Cameras round a test yard follow a rover by a marker cluster near the top of its mast. The cluster weighs about 0.1 kg, is 112 mm square and has two M4 threads in its back, 28 mm apart, one above the other. Its back should stand at least 70 mm ahead of the mast's axis, so that the 56 mm tube hides less of it from the side. This part joins the two; it must slide onto the mast from the top and be adjustable in height and direction. A radio, a round upright case 44 mm across, begins 37 mm behind the axis and ends 5 mm below the mount's mid-height; another fitting begins 51 mm above mid-height. Only one a year is made, for use in sun and dust.

With a single light load and a shape that joins a ring to a plate, printed PA12 serves best; milling it would waste most of a block.

The body is a slit ring 72 mm high with a bore of 56.1 mm. Two thread-forming screws, 44 mm apart, close the 2 mm slit, and loosening them frees both height and direction. The length keeps the cluster from tilting. At the back it ends 34 mm from the axis, 3 mm clear of the radio when the cluster faces straight ahead. The radio limits the turn to about 18 degrees either way: there the flat back meets it, as 59 x cos 18° - 34 = 22 mm, the radio's radius. If the cluster must turn further, the back has to be rounded to a radius of 34 mm about the axis before the part is printed.

A web 12 mm thick reaches forward to a 4 mm plate, whose face stands 82 mm from the axis. The cluster's screws enter that plate from behind, above and below the web. Two 9 mm holes run through the whole ring in line with them, so a long driver reaches the heads before the mount goes on the mast.

The part in FreeCAD (millimetres):

```python
"""Mast tracker mount."""

import FreeCAD as App
import Part
from FreeCAD import Vector

PY = Vector(0, 1, 0)
PZ = Vector(0, 0, 1)
CLEAR = {2: 2.4, 3: 3.4, 4: 4.5, 5: 5.5, 6: 6.6, 8: 9}
PILOT = {2.9: 2.3, 4.2: 3.3}  # holes for thread-forming screws in nylon
TRACKER_SCREW = 14
MAST_D = 56
GREEN_REACH = 82


def block(x0, x1, y0, y1, z0, z1, r=0):
    box = Part.makeBox(x1 - x0, y1 - y0, z1 - z0, Vector(x0, y0, z0))
    if r:
        box = box.makeFillet(r, [e for e in box.Edges if e.BoundBox.ZLength > 1])
    return box


def pegs(d, spots, way, length):
    return [Part.makeCylinder(d / 2, length, Vector(*p), way) for p in spots]


def disc(d, z0, z1, x=0, y=0):
    return Part.makeCylinder(d / 2, z1 - z0, Vector(x, y, z0), PZ)


def pinch_spot(d, z=0):
    return (-d / 2 - 11, -8, z)


def pinch_ring(body, d, h, screws=(0,)):
    """Adds a slit ring round a tube on z, with its lugs toward -x, and bores what is there."""
    body = body.fuse([
        disc(d + 9, -h / 2, h / 2),
        block(-d / 2 - 18, -d / 2, -8, 12, -h / 2, h / 2),
    ]).removeSplitter()
    body = body.cut(disc(d + 0.1, -h, h))
    body = body.cut(block(-d, 0, -1, 1, -h, h))
    spots = [pinch_spot(d, z) for z in screws]
    body = body.cut(pegs(PILOT[4.2], spots, PY, 20))
    return body.cut(pegs(CLEAR[4], spots, PY, 8))


mount = block(-30, 34, -34, 34, -36, 36, 8)
mount = mount.fuse([
    block(-22, 22, -GREEN_REACH, -30, -6, 6),
    block(-22, 22, -GREEN_REACH, 4 - GREEN_REACH, -24, 24),
])
mount = pinch_ring(mount, MAST_D, 72, (-22, 22))
mount = mount.cut(pegs(CLEAR[4], [(0, -GREEN_REACH, s * TRACKER_SCREW) for s in (-1, 1)], PY, 4))
mount = mount.cut(pegs(9, [(0, -35, s * TRACKER_SCREW) for s in (-1, 1)], PY, 70))  # for the driver

result = mount.removeSplitter()
Part.show(result)
```
